Index and middle finger of a rehabilitation orthosis are each lifted through a cap, which also keeps the end joint from bending much; 60 are needed a year. Take the end joint as datum: it measures 59 mm round, the fingertip is 20 mm ahead and the middle joint, which must bend by 80°, is 28 mm behind. A knotted 2.5 mm elastic cord lifts the cap from above with 10 N on a straight finger and up to 20 N in a fist. Its guide can sink to 8.5 mm above the back of the finger. A tape 10 mm wide and 0.8 mm thick holds the cap under the segment behind the end joint. It is worn on skin, with sweat, and wiped daily.

To splint the end joint, the cap closes round it as a hoop 9 mm long. Inside, the hoop narrows from about 61 to 58 mm round, so a 59 mm joint seats in it. Elsewhere the cap is open: over the nail, and under the segment behind the joint, where the tape takes over and the finger can bend. The rear rim ends 8 mm ahead of the middle joint.

Sintered PA12 suits this closed, tapered form with 1.2 mm walls, and 60 a year don't call for a mould.

The cord's eye stands on the back, 4 mm behind the end joint. It has a 3 mm hole, which the 2.5 mm cord passes and its knot doesn't. The ring is 2.4 mm thick with 1.7 mm round the hole, so 20 N gives 20 / (2 × 1.7 × 2.4) = 2.5 MPa. Its top is about 7.5 mm above the skin, just under the guide. Side slots of 11.4 × 2 mm take the tape.

The part in FreeCAD (millimetres):

```python
"""Finger cap. The origin is the top of the rear rim, 20 mm behind the end joint; x runs to the fingertip, z out of the back of the finger."""

import FreeCAD as App
import Part
from FreeCAD import Vector

CAP_ROWS = [  # x, half width, top, bottom
    (0, 10.5, 0, -20), (6, 10.5, 0, -19.8), (12, 10.5, 0, -19.5), (18, 10.3, -0.1, -18.9), (24, 10, -0.3, -18),
    (30, 9.3, -0.7, -16.5), (35, 8.1, -1.3, -14.5), (39, 6.2, -2.1, -12), (41.3, 3.6, -3.6, -9.4), (42, 1.2, -5.4, -7.4)]
CAP_WALL, CAP_BRIDGE, CAP_RIM_Z, CAP_HEEL, CAP_HEEL_Z, CAP_SLOT_Z = 1.2, 24, -5, 15, -13.5, -9.5
CAP_EYE, CAP_EYE_R, CAP_EYE_HOLE, CAP_EYE_T = Vector(16, 0, 3), 3.2, 3, 2.4
CAP_STRAP_W = 10
CAP_STRAP_X = 7.5
FINGER_CAP_SIZE = 1.1


def cap_body(size, wall):
    rows = [(x, half * size - wall, top * size - wall, bottom * size + wall) for x, half, top, bottom in CAP_ROWS]
    if wall:  # the room is open at the rear, and ends a wall short of the tip
        rows = [(-1, *rows[0][1:]), *rows[1:7], (rows[7][0] - 0.7, *rows[7][1:]), (CAP_ROWS[-1][0] - wall - 0.2, 1.6, -5.3 * size, -7.9 * size)]
    wires = []
    for x, half, top, bottom in rows:
        middle = (top + bottom) / 2
        ellipse = Part.Ellipse(Vector(x, half, middle), Vector(x, 0, top), Vector(x, 0, middle))
        wires.append(Part.Wire(ellipse.toShape()))
    return Part.makeLoft(wires, True, False, False, 8)  # solid, smooth, open, degree up to 8


def rounded_opening(x, z, length, height, radius):
    """A cutter across the whole cap, with its low corner at x, z and its edges along y rounded."""
    box = Part.makeBox(length, 40, height, Vector(x, -20, z))
    return box.makeFillet(radius, [e for e in box.Edges if e.BoundBox.YLength > 1])


size = FINGER_CAP_SIZE

# the cord's eye
y = -CAP_EYE_T / 2
left, right = CAP_EYE.x - CAP_EYE_R, CAP_EYE.x + CAP_EYE_R
foot = Part.makePolygon([Vector(left, y, CAP_EYE.z), Vector(left, y, -1), Vector(right, y, -1), Vector(right, y, CAP_EYE.z)])
arch = Part.Arc(Vector(right, y, CAP_EYE.z), Vector(CAP_EYE.x, y, CAP_EYE.z + CAP_EYE_R), Vector(left, y, CAP_EYE.z))
eye = Part.Face(Part.Wire(foot.Edges + [arch.toShape()])).extrude(Vector(0, CAP_EYE_T, 0))
eye = eye.cut(Part.makeCylinder(CAP_EYE_HOLE / 2, CAP_EYE_T + 2, Vector(CAP_EYE.x, y - 1, CAP_EYE.z), Vector(0, 1, 0)))

cap = cap_body(size, 0).fuse(eye)
cap = cap.cut(cap_body(size, CAP_WALL))

# open over the nail
cap = cap.cut(rounded_opening(CAP_BRIDGE, CAP_RIM_Z, 30, 20, 2.5))
# open under the middle phalanx
cap = cap.cut(rounded_opening(CAP_HEEL - 30, CAP_HEEL_Z * size - 20, 30, 20, 2.5))
slot_length = CAP_STRAP_W + 1.4
cap = cap.cut(rounded_opening(CAP_STRAP_X - slot_length / 2, CAP_SLOT_Z * size - 1, slot_length, 2, 0.6))

result = cap
Part.show(result)
```
